This is the fixed foot of a palletizing robot arm. It carries the swing reducer and brings the cables in from behind. Datum: floor face z = 0, swing axis, x forward; sizes in mm.

- Reducer at z = 235: Ø331 face, Ø200 × 8 spigot, sixteen M16 threads on Ø270, screwed from below.
- Cable pipe Ø130, pressed in on the axis; its Ø152 × 6 collar lies under the spigot.
- Floor plate: eight M24 × 120 bolts on Ø800, 7.5° either side of each diagonal, 22 deep in the plate, on 4 mm washers; two Ø20 pins, 23 high, on Ø800 at 45° and 225°.
- Stop socket Ø96 × 92 at y = 328, top at z = 117. Its pin takes 34 kN sideways at z = 300. A Ø12 × 120 cross pin at z = 71 keeps both in.
- Connector plate 702 × 165 at x = −695; its cables run to the pipe.
- Covers: 190 × 700 on the rear box at x = −582, z = 235; Ø660 × 2 under the dome, against z = 12.
- Ø10 gauge pin at x = 325, y = 60, for the swing's zero; the reducer's oil drains through the neck, to the front.
- Peak loads: 32 kN m overturning, 11 kN m swing.
- 800 a year.

The shape has to join a 400 mm neck to a wide bolt circle and leave a free way for cables. That is a hollow dome, so I cast it in ductile iron, with one core for dome, cable tunnel and connector box.

The neck's wall is about 28 mm at its thinnest. As a Ø400 ring it sees 32 kN m at some 11 MPa. The plate under the reducer is 40 mm thick, and the underside is open so that the sixteen reducer screws can go in from below. The dome is 18 mm thick.

Overturning puts 4 × 32 / (8 × 0.8) = 20 kN on the worst floor bolt. Each bolt has a solid boss through the dome, with its seat at 120 − 22 − 4 = 94 mm. The casting stands on four machined soles under the bolt pairs; the rest of the rim is 8 mm higher, so the plate has to be flat only under the soles.

A deep boss surrounds the stop socket and spreads the pin's side load and its moment, 34 × (0.300 − 0.071) = 7.8 kN m about the socket's middle. The rear box has a hatch above, for clamping the cables.

The part in build123d (millimetres):

```python
"""Base."""

import functools
import math
from typing import NamedTuple
from build123d import *

DRAFT, STOCK, LEAD = 2, 4, 1  # mould draft, machining stock, lead-in chamfer
BREAK, RUN_OUT = 0.5, 0.3  # chamfer on a cut edge that a hand meets; the cutter passes so far below it
PITCH = {3: 0.5, 4: 0.7, 5: 0.8, 6: 1, 8: 1.25, 10: 1.5, 12: 1.75, 16: 2, 20: 2.5, 24: 3, 13.157: 1.337, 20.955: 1.814}
CLEAR = {3: 3.4, 4: 4.5, 5: 5.5, 6: 6.6, 8: 9, 10: 11, 12: 13.5, 16: 17.5, 20: 22, 24: 30}
G_QUARTER = 13.157
POINT = math.tan(math.radians(31)) / 2  # length of a drill's point, in diameters
FOOT_R, FOOT_SEAT, FOOT_ANGLES = 400, 94, [a + 90 * k for k in range(4) for a in (37.5, 52.5)]
SOLE_AT, SOLE_R, SOLE_H = 370, 130, 8  # the base stands on four soles
GUIDE_PIN_D = 20
GUIDE_PIN_H = 23
NECK_R, NECK_Z, NECK_T, BASE_WALL = 200, 235, 40, 18
BOX_REAR, BOX_FRONT, BOX_Y, BOX_LOW, BOX_TOP, BOX_RECESS, BOX_FLOOR = -715, -470, 375, 45, 235, 20, 12
PANEL_X = BOX_REAR + BOX_RECESS
PANEL_SCREWS = [(y, z) for y in (-340, -115, 115, 340) for z in (60, 200)]
LID_X, LID_SIZE = -582, (190, 700)
LID_SCREWS = [(x, y) for x in (-83, 83) for y in (-338, 0, 338)]
BOTTOM_R, BOTTOM_Z = 318, 12  # bottom plate's screws and seat
STOP_R = 328
STOP_SEAT = 125
CROSS_PIN = (12, 120)
SOCKET_D = 96
SOCKET_L = 92
SOCKET_SUNK = 8
STOP_BOSS = (140, 124)
STOP_FLOOR = STOP_SEAT - SOCKET_SUNK - SOCKET_L
STOP_PIVOT = STOP_FLOOR + SOCKET_L / 2
PIPE_D, SWING_RECESS, SWING_DRAIN_R = 130, 14, 88  # cable pipe, seat of its collar, oil way
PIPE_O_RING = 141  # under the collar, it seals the floor of the oil sump
ZERO_D = 10
SWING_ZERO = (325, 60)
SWING_OUT_R = 135
SWING_SPIGOT = 200
TRUNK_PITCH = 56
UP, DOWN, LEFT, RIGHT, AHEAD, BACK = Vector(0, 0, 1), Vector(0, 0, -1), Vector(0, 1, 0), Vector(0, -1, 0), Vector(1, 0, 0), Vector(-1, 0, 0)


def polar(r, angle):
    return r * math.cos(math.radians(angle)), r * math.sin(math.radians(angle))


def ring(r, count, start=0):
    return [polar(r, start + 360 * k / count) for k in range(count)]


def belt(circles, less=0):
    """The face inside a line that runs anticlockwise round circles (x, y, r); a negative r is a hollow."""
    spans = []
    for (x0, y0, r0), (x1, y1, r1) in zip(circles, circles[1:] + circles[:1]):
        if len(circles) == 1:
            return Face(Wire.make_circle(r0 - less, Plane((x0, y0, 0))))
        out = Vector(*polar(1, math.degrees(math.atan2(y1 - y0, x1 - x0) - math.acos((r0 - r1) / math.hypot(x1 - x0, y1 - y0)))))
        spans.append((Vector(x0, y0) + out * (r0 - less), Vector(x1, y1) + out * (r1 - less)))
    edges = []
    for (a, b), (c, _) in zip(spans, spans[1:] + spans[:1]):
        edges += [Edge.make_line(a, b), Edge.make_tangent_arc(b, b - a, c)]
    return Face(Wire(edges))


def oblong(x0, x1, y0, y1, r):
    return [(x0 + r, y0 + r, r), (x1 - r, y0 + r, r), (x1 - r, y1 - r, r), (x0 + r, y1 - r, r)]


def oval(x, y, length, width, angle=0):
    dx, dy = polar((length - width) / 2, angle)
    return [(x - dx, y - dy, width / 2), (x + dx, y + dy, width / 2)]


def drawn(circles, height, edge, foot, draft, less):
    with BuildPart() as plate:
        extrude(belt(circles, less), height, taper=draft)
        if edge:
            fillet(plate.edges().group_by(Axis.Z)[-1], edge)
        if foot:
            fillet(plate.edges().group_by(Axis.Z)[0], foot)
    return plate.part.solid()


def deck(circles, z0, z1, edge=0, foot=0, draft=DRAFT, less=0):
    """A plan outline drawn with draft from z0 to z1, its edges rounded by foot and by edge."""
    solid = drawn(circles, abs(z1 - z0), edge, foot, draft, less)
    return (solid if z1 > z0 else solid.mirror(Plane.XY)).translate((0, 0, z0))


def slab(circles, y0, y1, edge=0, foot=0, draft=DRAFT, less=0):
    """A side outline (x, z) drawn with draft from y0 to y1."""
    solid = drawn(circles, abs(y1 - y0), edge, foot, draft, less).rotate(Axis.X, 90)
    return (solid if y1 < y0 else solid.mirror(Plane.XZ)).translate((0, y0, 0))


def spun(*corners):
    """A section of corners (r, z) or (r, z, fillet), revolved about z."""
    with BuildPart() as body:
        with BuildSketch(Plane.XZ) as section:
            Polygon(*[c[:2] for c in corners], align=None)
            for r, z, radius in (c for c in corners if len(c) == 3):
                fillet(section.vertices().sort_by_distance((r, z, 0))[0], radius)
        revolve(axis=Axis.Z)
    return body.part.solid()


def plug(at, way, d, length):
    return Solid.make_cylinder(d / 2, length, Plane(at, z_dir=way))


class Cut(NamedTuple):
    """A machined feature: its mouth lies at `at`, and the tool comes from `way`."""
    kind: str
    at: Vector
    way: Vector
    d: float
    depth: float
    void: float = 0  # diameter that the blank leaves open; of a spigot, groove or countersink, the outer diameter
    size: tuple = ()  # of a flat: along x or y, and across
    outline: tuple = ()  # of a plate or its window: a belt, as the tool sees it
    ground: bool = False


def face(at, way, d, void=0, high=STOCK + 1):
    return Cut("face", Vector(at) + way * high, way, d, high, void)


def flat(at, way, size, high=STOCK + 1):
    return Cut("flat", Vector(at) + way * high, way, 20, high, size=size)


def bore(at, way, d, depth, void=0):
    """An H7 seat with a lead-in chamfer."""
    return Cut("bore", Vector(at), way, d, depth, void)


def broken_rim(at, way, d, chamfer=BREAK):
    """A chamfer round a boss."""
    return Cut("rim", Vector(at), way, d, chamfer)


def drafted(r, height):
    """The diameter of a cast boss at that height."""
    return round(2 * (r - height * math.tan(math.radians(DRAFT))), 1)


def hole(at, way, d, depth):
    return Cut("hole", Vector(at), way, d, depth)


def clamping(way, depth, *mouths):
    """Holes for the screws that hold a large piece on the machine's table."""
    return [hole(at, way, CLEAR[5], depth) for at in mouths]


def tap(at, way, d, depth):
    return Cut("tap", Vector(at), way, d, depth)


def oil_way(at, way, length):
    """A drilled passage, and the thread of its plug."""
    return [tap(at, way, G_QUARTER, 14), hole(at, way, 10, length)]


def mouth(cut):
    return Plane(cut.at, x_dir=LEFT if abs(cut.way.X) > 0.99 else AHEAD - cut.way * cut.way.X, z_dir=cut.way)


def tap_drill(cut):
    return round(cut.d - PITCH[cut.d], 1), cut.depth + 3 * PITCH[cut.d]


@functools.cache
def cutter(kind, d, depth, void, size, outline):
    """What one cut takes away, below z = 0."""
    if size:
        return deck(oblong(-size[0] / 2, size[0] / 2, -size[1] / 2, size[1] / 2, d / 2), 0, -depth, draft=0)
    r, deep = d / 2, depth + RUN_OUT
    if outline and kind == "lip":
        return deck(outline, 0, -deep, draft=45, less=-depth)
    if outline:
        return deck(outline, 0, -deep, draft=0, less=-1).cut(deck(outline, -deep, 0, draft=45, less=-RUN_OUT))
    if kind in ("rim", "lip"):
        tip, wide = r + (RUN_OUT if kind == "rim" else -RUN_OUT), deep + RUN_OUT
        return spun((tip - wide, RUN_OUT), (tip, -deep), (tip + wide, RUN_OUT)).rotate(Axis.Z, 45)
    if kind in ("face", "back"):
        return spun((0, 0), (0, -depth), (r, -depth), (r, 0))
    if kind in ("spigot", "groove"):
        return spun((r, 0), (r, -depth), (void / 2, -depth), (void / 2, 0))
    if kind == "bore":
        return spun((0, 0), (0, -depth), (r, -depth), (r, -LEAD), (r + LEAD, 0))
    entry = [(r, r - void / 2), (void / 2 + 1, 1)] if void else [(r, 1)]
    if kind == "hole":
        return spun((0, 1), (0, -depth - POINT * d), (r, -depth), *entry)
    core, deep = tap_drill(Cut(kind, None, None, d, depth))
    return spun((0, 1), (0, -deep - POINT * core), (core / 2, -deep), (core / 2, -depth), (r, -depth), *entry)


def machine(cuts):
    """Takes the cuts out of the part that is being built."""
    for kinds in (("face", "flat", "back"), ("bore", "spigot"), ("hole", "tap", "groove"), ("rim", "lip")):
        if tools := [mouth(c) * cutter(c.kind, c.d, c.depth, c.void, c.size, c.outline) for c in cuts if c.kind in kinds]:
            add(tools, mode=Mode.SUBTRACT)


SIDES = (RIGHT, LEFT)
SWING_OUT_SCREWS = ring(SWING_OUT_R, 16, 11.25)
SKIRT = [c for k in range(4) for c in ((*polar(285, 90 * k), 100), (*polar(FOOT_R, FOOT_ANGLES[2 * k]), 50), (*polar(FOOT_R, FOOT_ANGLES[2 * k + 1]), 50))]
TUNNEL_WINDOW = oblong(-350, -275, -30, 30, 6)
SOLES, GUIDE_PINS = ring(SOLE_AT, 4, 45), ring(FOOT_R, 2, 45)
CROSS_PIN_MOUTH = Vector(0, STOP_R + STOP_BOSS[1] / 2, STOP_PIVOT)
EARTH_SEAT = Vector(-530, -280, 196)


@functools.cache
def base_skin():
    with BuildPart() as skin:
        add(deck(SKIRT, BOX_LOW, 260))
        add(spun((0, 0), (480, 0), (480, 96), (370, 104, 200), (NECK_R + 4, 172, 45), (NECK_R, NECK_Z + STOCK), (0, NECK_Z + STOCK)), mode=Mode.INTERSECT)
        fillet([e for e in skin.edges() if e.bounding_box().min.Z > 90 and math.hypot(*tuple(e @ 0.5)[:2]) > 380 and e.geom_type != GeomType.LINE and e.length < 400 and e.geom_type != GeomType.CIRCLE], 12)
        add([deck(oval(*polar(FOOT_R + 4, a), 176, 72, a + 90), FOOT_SEAT + 2, 125, draft=-30) for a in range(45, 360, 90)], mode=Mode.SUBTRACT)  # a pocket for each pair of bolts
        add(deck(SKIRT, BOX_LOW, SOLE_H))
        add([deck(SKIRT, BOX_LOW, -STOCK) & deck([(x, y, SOLE_R)], SOLE_H, -STOCK) for x, y in SOLES])
        add(deck(oblong(BOX_FRONT - 20, -250, -362, 362, 12), BOX_LOW, 92, edge=8))  # rear deck
        add(deck(oblong(BOX_FRONT - 20, -150, -150, 150, 25), BOX_LOW, 176, edge=20, draft=8))  # cable tunnel
        add(deck(oblong(BOX_REAR, BOX_FRONT, -BOX_Y + 4, BOX_Y - 4, 14), BOX_LOW, BOX_TOP + STOCK, edge=8, draft=1.2))  # connector box
        for side in (1, -1):  # side walls with lifting ears
            wall = deck(oblong(-702, -358, *sorted((side * (BOX_Y - 25), side * (BOX_Y + 2))), 8), BOX_LOW, 260, draft=1.2)
            add(wall & slab([(-710, 20, 12), (-360, 20, 12), (-404, 190, 42), (-490, 228, 18), (-710, 234, 12)], 0, side * 400, draft=0))
            add(deck(oval(*polar(250, side * 140), 150, 56, side * 140), 100, 192, edge=14, draft=7))  # ribs
        add(deck(oblong(240, 350, -30, 110, 14), 90, 150, edge=6, draft=3) & spun((0, 0), (400, 0), (400, 97), (200, 179), (0, 179)))  # seat of the zero hole
        add([deck(oval(0, STOP_R, *STOP_BOSS), BOX_LOW, z) for z in (STOP_SEAT + STOCK, SOLE_H)])
    return skin.part


def base_rooms():
    with BuildPart() as room:
        add(deck(SKIRT, -10, 200, draft=0, less=24))
        add(spun((0, -10), (480, -10), (480, 96 - BASE_WALL), (366, 104 - BASE_WALL), (NECK_R - 22, 160, 25), (NECK_R - 24, NECK_Z - NECK_T - STOCK, 8), (0, NECK_Z - NECK_T - STOCK)), mode=Mode.INTERSECT)
        add([deck([(*polar(FOOT_R, a), 37)], -20, 150, draft=0) for a in FOOT_ANGLES], mode=Mode.SUBTRACT)  # bolt bosses
        add([deck([(x, y, 28)], -20, 36, draft=0) for x, y in GUIDE_PINS], mode=Mode.SUBTRACT)
        for x, y in ring(BOTTOM_R + 22, 4, 18):  # lugs for the bottom plate
            add(deck([(x, y, 36)], BOTTOM_Z - STOCK, 36, draft=0), mode=Mode.SUBTRACT)
        add(deck([(0, STOP_R, 76)], STOP_FLOOR - 10, 150, draft=0), mode=Mode.SUBTRACT)
        add(deck([(0, 0, PIPE_D / 2 - STOCK)], 150, 250, draft=0))
        add(deck(oblong(BOX_FRONT - 40, -160, -112, 112, 20), BOX_LOW + 14, 160, edge=12, foot=12, draft=0))
        add(deck(oblong(PANEL_X + 18, BOX_FRONT - 18, -BOX_Y + 22, BOX_Y - 22, 14), BOX_LOW + BOX_FLOOR, BOX_TOP - 16, edge=8, foot=8, draft=0))
        add(deck(oblong(LID_X - 70, LID_X + 70, -325, 325, 20), 205, 260, draft=0))  # hatch
        add(deck(oval(EARTH_SEAT.X + 26, EARTH_SEAT.Y, 80, 28), EARTH_SEAT.Z - 24, EARTH_SEAT.Z + STOCK, draft=0), mode=Mode.SUBTRACT)  # earth lug
        add(deck(TUNNEL_WINDOW, 150, 190, draft=0))
        add(Plane.YZ * deck(oblong(-325, 325, 71, 189, 15), BOX_REAR - 10, PANEL_X + 30, draft=0))  # connector window
        add(Plane.YZ * deck(oblong(-353, 353, 20, 214, 11), BOX_REAR - 10, PANEL_X, draft=0))  # recess
    return [room.part, *[plug((*polar(FOOT_R, a), -10), UP, CLEAR[24], 125) for a in FOOT_ANGLES], plug((0, STOP_R, STOP_FLOOR - 1), UP, SOCKET_D - 2 * STOCK, 130)]


SWING_DRAIN = oil_way((NECK_R + 1, 0, NECK_Z - SWING_RECESS + 3), AHEAD, NECK_R - SWING_DRAIN_R - 6)
BASE_CUTS = [
    face((0, 0, NECK_Z), UP, 2 * NECK_R + 8, void=PIPE_D - 2 * STOCK),
    bore((0, 0, NECK_Z), UP, SWING_SPIGOT, SWING_RECESS, void=PIPE_D - 2 * STOCK), bore((0, 0, NECK_Z - SWING_RECESS), UP, PIPE_D, NECK_T - SWING_RECESS + 1, void=PIPE_D - 2 * STOCK),
    Cut("groove", Vector(0, 0, NECK_Z - SWING_RECESS), UP, PIPE_O_RING, 2.7, PIPE_O_RING + 10),
    *[hole((x, y, NECK_Z), UP, CLEAR[16], NECK_T + 2) for x, y in SWING_OUT_SCREWS],
    *[face((*polar(FOOT_R, a), FOOT_SEAT), UP, 56, void=CLEAR[24], high=18) for a in FOOT_ANGLES],
    flat((LID_X, 0, BOX_TOP), UP, (LID_SIZE[0] + 4, LID_SIZE[1] + 4)), *[tap((LID_X + x, y, BOX_TOP), UP, 6, 19) for x, y in LID_SCREWS],
    face((0, STOP_R, STOP_SEAT), UP, STOP_BOSS[0], void=SOCKET_D - 2 * STOCK, high=30), bore((0, STOP_R, STOP_SEAT), UP, SOCKET_D, STOP_SEAT - STOP_FLOOR, void=SOCKET_D - 2 * STOCK), *SWING_DRAIN,
    face(EARTH_SEAT, UP, 32), tap(EARTH_SEAT, UP, 6, 14), face((*SWING_ZERO, 119), UP, 28, high=15), bore((*SWING_ZERO, 119), UP, ZERO_D, 12),
    *[bore((x, y, 0), DOWN, GUIDE_PIN_D, GUIDE_PIN_H + 1) for x, y in GUIDE_PINS],
    face((0, 0, 0), DOWN, 910, void=640), face((0, 0, BOTTOM_Z), DOWN, 2 * BOTTOM_R + 30, void=590),
    face((0, 0, NECK_Z - NECK_T), DOWN, 2 * SWING_OUT_R + 40, void=PIPE_D - 2 * STOCK),
    *[tap((x, y, BOTTOM_Z), DOWN, 6, 14) for x, y in ring(BOTTOM_R, 4, 18)],
    *[tap((PANEL_X, y, z), BACK, 6, 12) for y, z in PANEL_SCREWS],
    broken_rim((0, 0, NECK_Z), UP, drafted(NECK_R, -2 * STOCK), LEAD),
]
BASE_HOLD = clamping(UP, 50, (-430, 280, 92), (-430, -280, 92), (*polar(FOOT_R, -45), FOOT_SEAT + 2))  # on the rear deck and the floor of a bolt pocket
BASE_CLAMP = Vector(-535, 0, BOX_LOW)  # under the hatch
BASE_JIG = [*[cut for way in SIDES for cut in (hole(way * BOX_Y + (-404, 0, 190), way, 25, 24), tap(BASE_CLAMP + way * TRUNK_PITCH / 2, DOWN, 6, BOX_FLOOR + 3))],
            bore(CROSS_PIN_MOUTH, LEFT, CROSS_PIN[0], CROSS_PIN[1] + 3)]

with BuildPart() as base:
    add(base_skin())
    add(base_rooms(), mode=Mode.SUBTRACT)
    machine(BASE_CUTS + BASE_JIG + BASE_HOLD)

result = base.part
```
